Four of these hold a servo motor together, 80,000 a year. Each pulls two aluminium shields against a stack of steel sheets.

Starting from the seat under the head: 11.5 mm of front shield, then 105 mm of stack, both with 5.5 mm holes, then an M5 thread in the rear shield, usable for 15.5 mm. The seat is a bare spot face 9.5 mm across, at the bottom of a pocket 9.5 mm deep that another housing later covers. The tool comes from the front.

Friction between the clamped faces must carry the motor's 12 Nm peak with a wide margin, so plan for 5 kN a screw. The clamp must survive some settling of sealant and sheet coating, at up to about 110 °C. The screw also helps to earth the front shield.

The clamped length is 116.5 mm. A screw 130 mm long reaches 13.5 mm into the aluminium and stays 2 mm short of the thread's end. Less its 0.6 mm point, 12.9 mm of full thread hold there, 2.6 diameters.

Cold heading suits such a long, thin part: hardly any metal is wasted, and 80,000 a year pay for the tools. The shank is 4.48 mm thick, the blank size for rolling M5, so shank and thread come from one wire without turning. The thread is 22 mm long and begins before the rear shield. A square end, at the full 5 mm, can catch on the sheets' edges and start crooked in the aluminium, out of sight. So the screw has a 45° point, 0.6 mm long and 3.8 mm across at the tip, which is below the thread's 4.0 mm root.

The steel is 23MnB4, hardened to class 8.8. At 5 kN the thread's 14.2 mm² carry 352 MPa, against a yield of 640. The slim shank then stretches about 0.18 mm, so a few hundredths of settling cost only part of the clamp.

The head is 8.5 mm across and 5 mm high, inside its spot face and pocket. A 4 mm hexagon socket, 2.7 mm deep, takes the key from the front.

CAD program (OpenSCAD, mm):

```openscad
// Tie screw. M5, with the head of ISO 4762 on a shank of the thread's blank size.

$fn = 96;
eps = 0.01;

TIE_LENGTH = 130;
TIE_ROLLED = 22;
TIE_POINT = [3.8, 0.6];  // width at the tip, and length: it finds its way past the sheets and into the thread
TIE_SHANK_D = 4.48;
TIE_HEAD = [[TIE_SHANK_D / 2, -0.3], [2.55, 0], [4.25, 0], [4.25, 4.6], [3.85, 5], [0, 5]];
TIE_SOCKET = [4, 2.7];  // width across flats, and depth

shank = TIE_SHANK_D / 2;
run_out = TIE_ROLLED - TIE_LENGTH;
head_top = TIE_HEAD[len(TIE_HEAD) - 1][1];

// Half a section, as radius and z.
module profile() {
    polygon(concat(
        [
            [0, -TIE_LENGTH],
            [TIE_POINT[0] / 2, -TIE_LENGTH],
            [2.5, TIE_POINT[1] - TIE_LENGTH],
            [2.5, run_out],
            [shank, run_out]
        ],
        TIE_HEAD
    ));
}

module socket() {
    translate([0, 0, head_top - TIE_SOCKET[1]])
        cylinder(h = TIE_SOCKET[1] + eps, r = TIE_SOCKET[0] / 2 / cos(30), $fn = 6);
}

module screw() {
    difference() {
        rotate_extrude() profile();
        socket();
    }
}

screw();
```
